One of a gripper's two fingers reaches from a moving slide to a soft pad that holds a paper cup. The slide offers a flat seat 28 mm high that begins at a step, 10 mm high toward the inner side, 7.5 mm behind two M4 threads and ends 5.5 mm in front of them; the threads lie 8 mm above and below its middle; the pad, 24 mm long and 28 mm high, is to sit on the inner side, centred 46.5 mm in front of the threads and 8 mm above the middle, and has a tenon of 4.5 × 19.5 mm. It may be pushed outward with up to 93 N, must not stand in the cup's way on the inner side, and is wiped daily; 4,000 are needed a year.

The finger is laser cut from 3 mm 5052 sheet, which bends without cracking, then folded, tumbled and anodised. No tool is needed, so its outline can follow a new cup.

The inner side must stay flat for pad and cup, so the stiffening lips along both edges turn outward. The sheet is 58 mm high and the lips 13 mm deep. Beside the largest window they raise the section's second moment from 72 to about 1,990 mm⁴. There 93 N bends the finger with 3,400 × 8.7/1,990 = 15 MPa, far below yield.

A 5 × 20 mm window takes the pad's tenon, which places the pad while its glue sets. Four more windows pierce the web, none narrower than the sheet is thick, so the laser cuts them cleanly. A short tab rises from the upper lip near the slide. Free corners are rounded to 3 mm for hands and wiping cloths.

CAD program (FreeCAD, mm):

```python
"""Near finger. A sheet channel with its lips turned outward; a tab rises from the upper lip.
x runs toward the pad from the end at the slide, 6.5 mm behind the threads; y is up from the middle, z outward from the inner face.
Only FINGER_X and FINGER_SCREW_X count from the face on which the gripper is mounted."""

import math
import FreeCAD as App
import Part
from FreeCAD import Vector

METRIC = {2: (0.4, 2.4, 3.8, 1.5), 2.5: (0.45, 2.9, 4.5, 2), 3: (0.5, 3.4, 5.5, 2.5), 4: (0.7, 4.5, 7, 3), 6: (1, 6.6, 10, 5)}
FINGER_SCREW_X = 103.5
FINGER_SCREW_Z = 8
FINGER_X, FINGER_L, FINGER_H, FINGER_T, FINGER_LIP, TAB_L, TAB_TOP = 97, 81, 58, 3, 13, 23, 46
FINGER_CORNER = 3
FINGER_WINDOWS = ((27, 5, 21, 26), (53, 8, 5, 20), (68, 5, 5, 25), (38, -16, 3, 8), (53, -14, 3, 12))  # x, y, length, height; none narrower than the sheet is thick


def rounded(corners, x_dir=Vector(1, 0, 0), y_dir=Vector(0, 1, 0)):
    """An outline of (x, y, corner radius). All corners are square."""
    points = [x_dir * x + y_dir * y for x, y, r in corners]
    ends, arcs = [], []
    for i, point in enumerate(points):
        radius = corners[i][2]
        back = (points[i - 1] - point).normalize()
        ahead = (points(i + 1) if callable(points) else points[(i + 1) % len(points)]) - point
        ahead.normalize()
        start, end = point + back * radius, point + ahead * radius
        ends.append((start, end))
        if radius:
            middle = point + (back + ahead) * (radius * (1 - math.sqrt(0.5)))
            arcs.append(Part.Arc(start, middle, end).toShape())
        else:
            arcs.append(None)
    edges = []
    for i, arc in enumerate(arcs):
        edges.append(Part.LineSegment(ends[i - 1][1], ends[i][0]).toShape())
        if arc:
            edges.append(arc)
    return Part.Face(Part.Wire(edges))


def finger_openings():
    openings = []
    for x, y, length, height in FINGER_WINDOWS:
        radius = min(length / 2 - 0.2, 3)
        window = [(x + i * length / 2, y + j * height / 2, radius) for i, j in ((-1, -1), (1, -1), (1, 1), (-1, 1))]
        openings.append(rounded(window).extrude(Vector(0, 0, FINGER_T)))
    for side in (-1, 1):
        openings.append(Part.makeCylinder(METRIC[4][1] / 2, FINGER_T, Vector(FINGER_SCREW_X - FINGER_X, side * FINGER_SCREW_Z, 0)))
    return openings


mirrored = False

t, half = FINGER_T, FINGER_H / 2
channel = [(half - t, t, t), (t - half, t, t), (t - half, FINGER_LIP, 0), (-half, FINGER_LIP, 0), (-half, 0, 2 * t), (half, 0, 2 * t)]
tab = [(half, FINGER_LIP + 2 * t, t), (TAB_TOP, FINGER_LIP + 2 * t, 0), (TAB_TOP, FINGER_LIP + 3 * t, 0), (half - t, FINGER_LIP + 3 * t, 2 * t)]
y_axis, z_axis = Vector(0, 1, 0), Vector(0, 0, 1)
finger = rounded(channel + [(half, FINGER_LIP, 0), (half - t, FINGER_LIP, 0)], y_axis, z_axis).extrude(Vector(FINGER_L, 0, 0))
finger = finger.fuse(rounded(channel + tab, y_axis, z_axis).extrude(Vector(TAB_L, 0, 0))).removeSplitter()
lip_ends = [e for e in finger.Edges if abs(e.BoundBox.YLength - e.Length) < 0.01 and abs(e.CenterOfMass.z - FINGER_LIP) < 0.01 and abs(e.CenterOfMass.x - TAB_L) > 1]
tab_corners = [e for e in finger.Edges if abs(e.BoundBox.ZLength - e.Length) < 0.01 and abs(e.CenterOfMass.y - TAB_TOP) < 0.01]
finger = finger.makeFillet(FINGER_CORNER, lip_ends + tab_corners)
finger = finger.cut(finger_openings())
if mirrored:
    finger = finger.mirror(Vector(0, 0, 0), Vector(0, 1, 0))

result = finger
Part.show(result)
```
